- Top end of the helium cylinder in a cryopump's cold head. It joins cylinder, drive and vacuum vessel, at room temperature.
- Datum: the face under the drive's housing.
- Housing: plain underside, 59.94 mm spigot 5 mm long, four M8 screws on 52 × 72 mm reaching 8 mm down. O-ring: 66 mm bore, 2 mm cord.
- Cylinder: thin 304 tube, 63 mm outside and 60 mm inside, its end 6 mm down. A 60 mm sliding seal is lowered in from above at each service.
- Vessel flange: 16 mm down, 128 mm across, with a 97.6 mm bore 4 mm deep that centres the cylinder. Its O-ring groove ends at 106.7 mm; four 5.5 mm holes on 115 mm, at 45° to the housing's sides, take screws from below.
- Helium reaches 27 bar and must be held to 63 bar. Vacuum surrounds the tube and stays closed at service.
- 400 a year.

Three joints meet here, and the vacuum must stay shut when the drive is lifted out. So the drive and the vessel get separate screws.

I turn it from 304 hollow bar, which matches the tube and stands furnace brazing. Bore and socket are cut in one chucking, so the tube sits true to the housing's spigot. The socket is 63.1 mm wide and 14 mm deep. At 63 bar the tube pulls with 6.3 × 2,827 = 17.8 kN; over 2,771 mm² of braze that's 6.4 MPa.

The same pressure lifts the housing with 6.3 × 3,632 = 22.9 kN, or 5.7 kN on each M8 thread. These threads are blind. A 97.4 mm boss, 4 mm long, centres the flange in the vessel and also thickens the metal straight below them to 6.5 mm. The vacuum comes nearest at the corner between boss and flange, 0.9 mm outward and 2.5 mm down from the drill's edge: 2.7 mm of steel remains there, which is ample against one atmosphere.

The M5 threads go right through, outside the vessel's seal. The upper O-ring groove is milled 1.5 mm deep for 25% squeeze, and a 1.5 mm chamfer leads the sliding seal in.

The model, in OpenSCAD:

```openscad
// Warm flange.

$fn = 180;

PITCH = 1.25;  // M8
THREAD = 11;  // depth of blind threads
GROOVE = [2.7, 1.5];  // width, depth
CYLINDER_RING = [66, 2];
EDGE = 0.5;
SLIP = 0.1;
FLANGE_D = 128;
FLANGE_PCD = 115;
WARM_T = 16;
BORE_1 = 60;
LEAD = 1.5;
TUBE_1 = 63;
WARM_LAND = 6;
WARM_BOSS_D = 97.4;
WARM_BOSS_L = 4;
HOUSING_SCREWS = [52, 72];
eps = 0.01;


module circle_of(pcd, count, start = 0) {
    for (k = [0 : count - 1])
        rotate(start + 360 * k / count)
            translate([pcd / 2, 0, 0])
                children();
}

module corners(d) {
    for (x = [-1, 1], y = [-1, 1])
        translate([x * d[0] / 2, y * d[1] / 2, 0])
            children();
}

module bore(d, z0, z1) {
    translate([0, 0, z0])
        cylinder(d = d, h = z1 - z0);
}

// Blind threads below a face, drilled two pitches deeper.
module tapped(m, depth = THREAD) {
    bore(m, -depth, eps);
    bore(m - PITCH, -depth - 2 * PITCH, eps);
}

module face_groove(ring) {
    middle = (ring[0] + ring[1]) / 2;
    rotate_extrude()
        translate([middle - GROOVE[0] / 2, -GROOVE[1]])
            square([GROOVE[0], GROOVE[1] + eps]);
}

// A half section from radii and heights, to be revolved.
module section() {
    tube_r = (TUBE_1 + SLIP) / 2;
    polygon([
        [BORE_1 / 2, -WARM_LAND],
        [tube_r, -WARM_LAND],
        [tube_r, -WARM_T - WARM_BOSS_L],
        [WARM_BOSS_D / 2, -WARM_T - WARM_BOSS_L],
        [WARM_BOSS_D / 2, -WARM_T],
        [FLANGE_D / 2 - EDGE, -WARM_T],
        [FLANGE_D / 2, -WARM_T + EDGE],
        [FLANGE_D / 2, -EDGE],
        [FLANGE_D / 2 - EDGE, 0],
        [BORE_1 / 2 + LEAD, 0],  // leads the seal in
        [BORE_1 / 2, -LEAD]
    ]);
}


difference() {
    rotate_extrude() section();
    circle_of(FLANGE_PCD, 4, 45) bore(5, -WARM_T - eps, eps);  // M5
    corners(HOUSING_SCREWS) tapped(8);
    face_groove(CYLINDER_RING);
}
```
